- Four of these hold a steel burst ring at rotor height in a centrifuge.
- Heights are from the top of the 3 mm base plate.
- The ring is mild steel, 170 mm outside, 0.4 kg, and spans 57 to 89 mm. Posts join it from outside, for good.
- A plastic deck lies above, at 90.5 mm.
- From below, one M6 × 12 screw passes through the plate into each post.
- The ring may have to stop a rotor with 2.6 kJ, and should not drop or break loose as it does.
- Needed: 16,000 a year.

Round bar needs nothing but a saw cut and one threaded hole, which suits a simple part made 16,000 times a year. S235 welds to the ring, and the whole guard is zinc plated afterwards.

- At 85 mm long, the post overlaps the ring by 28 mm, a long line for the weld. It stays 5.5 mm below the deck.
- 10 mm of diameter leaves 2 mm of wall round the M6 thread.
- The screw enters by 9 mm. The thread is 12 mm deep and the drill goes to 15 mm, so the screw clamps before it bottoms.
- The sideways shove of a burst can't be worked out simply. Weld and screw are proved together with the ring.

CAD program (FreeCAD, mm):

```python
"""Guard post."""

from math import radians, tan

import FreeCAD as App
import Part
from FreeCAD import Vector

POST_D, POST_H, POST_TAP = 10, 85, 12


def slope(degrees):
    return tan(radians(degrees))


drilled = POST_TAP + 3

post = Part.makeCylinder(POST_D / 2, POST_H)
thread = Part.makeCylinder(3, POST_TAP)
drill = Part.makeCylinder(2.5, drilled)
drill_tip = Part.makeCone(2.5, 0, 2.5 / slope(59), Vector(0, 0, drilled))

result = post.cut(thread).cut(drill).cut(drill_tip)
Part.show(result)
```
